A pool cleaner moves because one loose part keeps shutting two suction ports in turn. Design that part.

All sizes are from the axis on which it rocks:
- It rocks in a notch of 5.3 mm radius, with no pin.
- Two flat seats run down from the notch, each 22° from the middle.
- The ports in them lie between 14 and 70 mm from the axis and are up to 33 mm wide.
- Side walls stand 24 mm from the middle at the axis and open by 0.6° a side going down.
- Below, the room ends on an arc of 75.6 mm radius.
- With one port shut, the other must be open by at least 18 mm at its far edge.
- Suction reaches 0.3 bar. The water carries sand and chlorine.
- It must flood fully, with no trapped air.
- 50,000 a year, changed by the owner when worn.

Both ports have to be covered by faces that also act as stops, so the part is a wedge with a round apex. Its 5 mm apex radius sits loosely in the 5.3 mm notch. Faces at 13° to the middle give a swing of 2 × (22 - 13) = 18°, which opens the far edge of a port by about 22 mm.

The blunt end is an arc of 75 mm, which covers the ports to 70 mm and clears the room's end by 0.6 mm. The sides follow the walls' draft, also with 0.6 mm of play, so sand can fall through.

Acetal slides well and is stiff enough to land flat on the seats. Chlorine attacks it slowly, which a replaceable part can accept. Two pockets from the blunt end leave walls of about 3 mm for moulding. A 2.5 mm vent at the top of each lets the air out.

The part in CadQuery (millimetres):

```python
"""Flapper. The only driving part: a hollow wedge that shuts one seat, then the other"""

from math import cos, radians, sin, tan
import cadquery as cq

WALL = 3
DRAFT = 0.6
FLAP_R, FLAP_ANGLE, FLAP_LENGTH, FLAP_Y = 5, 13, 75, 23.4
VENT_D, VENT_Y = 2.5, 11


def slope(length, angle=DRAFT):
    return length * tan(radians(angle))


def vee(radius, angle, length):
    """A wedge with a round apex about the origin, opening toward -Z."""
    x, y = radius * cos(radians(angle)), radius * sin(radians(angle))
    wide = x + slope(length + y, angle)
    return (
        cq.Workplane("XZ")
        .moveTo(-x, y)
        .threePointArc((0, radius), (x, y))
        .lineTo(wide, -length)
        .lineTo(-wide, -length)
        .close()
    )


def flapper_pocket():
    """One of the two pockets that core the flapper from its blunt end."""
    sections = []
    for depth in (-0.5, FLAP_LENGTH + 5):
        x = (FLAP_R - WALL) / cos(radians(FLAP_ANGLE)) + slope(depth, FLAP_ANGLE)
        near, far = 1.9 - slope(depth), FLAP_Y - WALL + slope(depth)
        section = cq.Sketch().rect(2 * x, far - near).vertices().fillet(0.8).reset()
        sections.append(section.moved(cq.Location(cq.Vector(0, (near + far) / 2, -depth))))
    return cq.Workplane("XY").placeSketch(*sections).loft(ruled=True)


flapper = vee(FLAP_R, FLAP_ANGLE, FLAP_LENGTH + 5).extrude(30, both=True)
flapper = flapper.intersect(cq.Workplane("XZ").circle(FLAP_LENGTH).extrude(40, both=True))

sides = [(FLAP_Y - slope(10), 10), (FLAP_Y + slope(90), -90)]
flapper = flapper.intersect(
    cq.Workplane("YZ")
    .polyline(sides + [(-y, z) for y, z in sides[::-1]])
    .close()
    .extrude(40, both=True)
)

pocket = flapper_pocket()
flapper = flapper.cut(pocket).cut(pocket.mirror("XZ"))

# A vent at the top of each pocket lets the air out as the cleaner is flooded
vents = (
    cq.Workplane("XY")
    .pushPoints([(0, VENT_Y), (0, -VENT_Y)])
    .circle(VENT_D / 2)
    .extrude(FLAP_R + 1, taper=-1)
)
flapper = flapper.cut(vents)

result = flapper
```
